Please design the shaft that turns two hand levers into a short push on a slider, in a socket used at 150 °C.

Datum: the shaft's axis, at mid-length; mm.
- Bearings: open saddles 4.15 wide, from 20.4 to 25.4 either side of the middle.
- Slider: a slot 6.2 wide and 31.2 long round the middle of the shaft. It must move 0.5 rearward net of both plays, and pushes back with up to 280 N, though not in the oven: there the levers are shut and the cam carries no load.
- Levers: they swing 98°, from level (pointing rearward) to open. Open, the slider's load must hold them against their stop.
- Lever hubs begin 26.0 from the middle; their blind bores end at 31.0. Each bore has a flat 1.0 from the axis, on the side away from the lever's tip. A 3 mm cross pin passes 3.2 from the axis on the tip's side, 29.3 from the middle.

Quantity: 2,000 a year.

The plays take 0.20 + 0.15 mm, so the cam must lift at least 0.85 mm. A throw of 0.95 mm that stops 12° past its peak gives 0.95 x (cos 12° − cos 86°) = 0.86 mm, and past the peak the load itself holds the levers open.

I make it from one ground 6 mm bar of 303 stainless, which turns easily. The bar's own surface is the cam, 30 mm long, and only the 4 mm journals are turned, off centre. They reach 2 + 0.95 = 2.95 mm from the bar's axis, so they just stay inside it.

Half the load, taken at mid-saddle 7.9 mm from the cam's end, bends a journal with 140 x 7.9/6.28 = 176 MPa, under the yield of annealed 303.

Each end has a milled flat for its lever and a notch 0.3 mm deep, in which the cross pin wedges the lever tight. Both flats are cut in one set-up, so that the levers stand level with each other.

The part in build123d (millimetres):

```python
"""Camshaft. Axis along z; x points along the levers."""

from build123d import *

OPEN_ANGLE = 98
LEVER_T = 6
LEVER_Y = 26.3
DOWEL_D = 3
DOWEL_AT = 3.2
CAM_D = 6
CAM_L = 30
THROW = 0.95
PAST_PEAK = 12
JOURNAL_D = 4
SHAFT_L = 62
END_CHAMFER = 0.2
FLAT_AT, FLAT_L, RUN_OUT_R = 1, 5.2, 1.5
CAM_LEAD = PAST_PEAK - OPEN_ANGLE  # from the levers to the throw


def grid(step_x, step_y, count_x, count_y, x=0):
    return [(x + step_x * (i - (count_x - 1) / 2), step_y * (j - (count_y - 1) / 2))
            for j in range(count_y) for i in range(count_x)]


with BuildPart() as shaft:
    Cylinder(JOURNAL_D / 2, SHAFT_L)
    chamfer(shaft.edges().filter_by(GeomType.CIRCLE), END_CHAMFER)
    with PolarLocations(THROW, 1, CAM_LEAD):
        Cylinder(CAM_D / 2, CAM_L)
    with BuildSketch(Plane.XZ):  # at each end a driving flat, and a notch in which the dowel wedges it tight
        with Locations(grid(0, SHAFT_L, 1, 2, -FLAT_AT)):
            RectangleRounded(JOURNAL_D, 2 * (FLAT_L + RUN_OUT_R), RUN_OUT_R, align=(Align.MAX, Align.CENTER))
        with Locations(grid(0, 2 * LEVER_Y + LEVER_T, 1, 2, DOWEL_AT)):
            Circle(DOWEL_D / 2)
    extrude(amount=JOURNAL_D, both=True, mode=Mode.SUBTRACT)

result = shaft.part
```
